Between the end plate of a linear stage and its servo stands a bracket that lines up their shafts. Measured from the plate's face, a 33.96 mm bearing housing stands out 2; a coupling, 32 in diameter, turns from 8 to 48; the stage's shaft ends at 21, and the motor's hub, from 35 to 48, must be filled by the motor's shaft. Its clamp screw is tightened after the motor is on. The plate has four M4 threads on a 42 mm circle and a 4 mm dowel, 29 below the axis, standing out 4. The servo has a 50 mm pilot, four M5 screws on a 70 mm circle, a shaft 14 × 30 and a peak torque of 3.8 N m. The machine bed lies 37 below the axis. Make 500 a year.

The motor's face may stand between 51 mm, where the two shafts would touch, and 65 mm, where the hub would no longer be filled. I put it at 58, which leaves 7 mm either way.

The bracket is milled from 70 mm square 6061-T6 bar, which clears the bed by 2 mm; its corners are cut by 12. One 50 mm H7 bore, 53 deep, serves as pilot and as room for the coupling, with 9 mm around it. The 5 mm floor has a 34 mm register for the bearing housing. Pilot and register are bored in one set-up, so motor and screw share an axis.

The M4 heads, 7 mm across, just fit on the floor between register and wall and are reached through the big bore. The dowel's hole is 4.3 mm: it keeps the bracket upright within about 0.3° and leaves the centring to the register. A window, 48 × 26, opens the top for the hub's clamp screw.

CAD program (FreeCAD, mm):

```python
"""Motor bracket. Z runs along the shafts' axis, from the end plate's face at Z = 0 to the motor; in use +Y is up."""

import math

import FreeCAD as App
import Part
from FreeCAD import Vector

PITCH = {3: 0.5, 4: 0.7, 5: 0.8, 6: 1.0}
CLEARANCE = {3: 3.4, 4: 4.5, 5: 5.5}
LEAD_IN, EDGE_BREAK = 0.5, 0.3
DOWEL_D = 4
DOWEL_OUT = 4
CARTRIDGE_D = 34
BRACKET_L, BRACKET_W, BRACKET_CORNER, BRACKET_BLEND = 58, 70, 12, 2
BRACKET_FLOOR, BRACKET_PCD, BRACKET_DOWEL = 5, 42, -29  # the dowel lies below the screw
DOWEL_LOOSE = (DOWEL_D + 0.3, DOWEL_OUT + 1)  # the cartridge alone centres the bracket; the dowel keeps it upright
WINDOW_L, WINDOW_W, WINDOW_R = 48, 26, 5
MOTOR_PILOT = 50
MOTOR_PCD = 70
MOTOR_THREAD = 12
DOWN, UP = Vector(0, 0, -1), Vector(0, 0, 1)
SIDES = (-1, 1)


def grid(length, width):
    return [(a * length / 2, b * width / 2) for b in SIDES for a in SIDES]


def bolt_circle(diameter, height=0, angle=45):
    """Four holes on a circle, each so many degrees from upright."""
    turn = math.radians(angle)
    return [(u, height + v) for u, v in grid(diameter * math.sin(turn), diameter * math.cos(turn))]


def from_above(points, z):
    return [(Vector(x, y, z), DOWN) for x, y in points]


def from_below(points, z=0):
    return [(Vector(x, y, z), UP) for x, y in points]


def bore(places, diameter, depth, lead_in=0.0):
    """Holes into the part from the given places, each with a chamfer at its mouth."""
    tools = []
    for mouth, direction in places:
        tools.append(Part.makeCylinder(diameter / 2, depth, mouth, direction))
        if lead_in:
            tools.append(Part.makeCone(diameter / 2 + lead_in, diameter / 2, lead_in, mouth, direction))
    return tools


def tap_drill_depth(size, thread):
    return thread + 3 * PITCH[size]


def blind_thread(places, size, thread):
    return bore(places, size, thread) + bore(places, size - PITCH[size], tap_drill_depth(size, thread))


def upright_edges(shape):
    return [e for e in shape.Edges if abs(e.CenterOfMass.z - BRACKET_L / 2) < 1e-4]


def bracket_blank():
    blank = Part.makeBox(BRACKET_W, BRACKET_W, BRACKET_L, Vector(-BRACKET_W / 2, -BRACKET_W / 2, 0))
    blank = blank.makeChamfer(BRACKET_CORNER, upright_edges(blank))
    return blank.makeFillet(BRACKET_BLEND, upright_edges(blank))


def bracket_window():
    depth = BRACKET_W / 2
    window = Part.makeBox(WINDOW_W, depth, WINDOW_L, Vector(-WINDOW_W / 2, 0, (BRACKET_L - WINDOW_L) / 2))
    corners = [e for e in window.Edges if abs(e.CenterOfMass.y - depth / 2) < 1e-4]
    return window.makeFillet(WINDOW_R, corners)


cuts = []
# H7, for the pilot of a 60 mm servo
cuts += bore(from_above([(0, 0)], BRACKET_L), MOTOR_PILOT, BRACKET_L - BRACKET_FLOOR, LEAD_IN)
cuts += blind_thread(from_above(bolt_circle(MOTOR_PCD), BRACKET_L), 5, MOTOR_THREAD)
cuts += bore(from_below([(0, 0)]), CARTRIDGE_D, BRACKET_FLOOR, LEAD_IN)
cuts += bore(from_below(bolt_circle(BRACKET_PCD)), CLEARANCE[4], BRACKET_FLOOR)
cuts += bore(from_below([(0, BRACKET_DOWEL)]), *DOWEL_LOOSE, EDGE_BREAK)
cuts.append(bracket_window())

bracket = bracket_blank()
for tool in cuts:
    bracket = bracket.cut(tool)

result = bracket.removeSplitter()
Part.show(result)
```
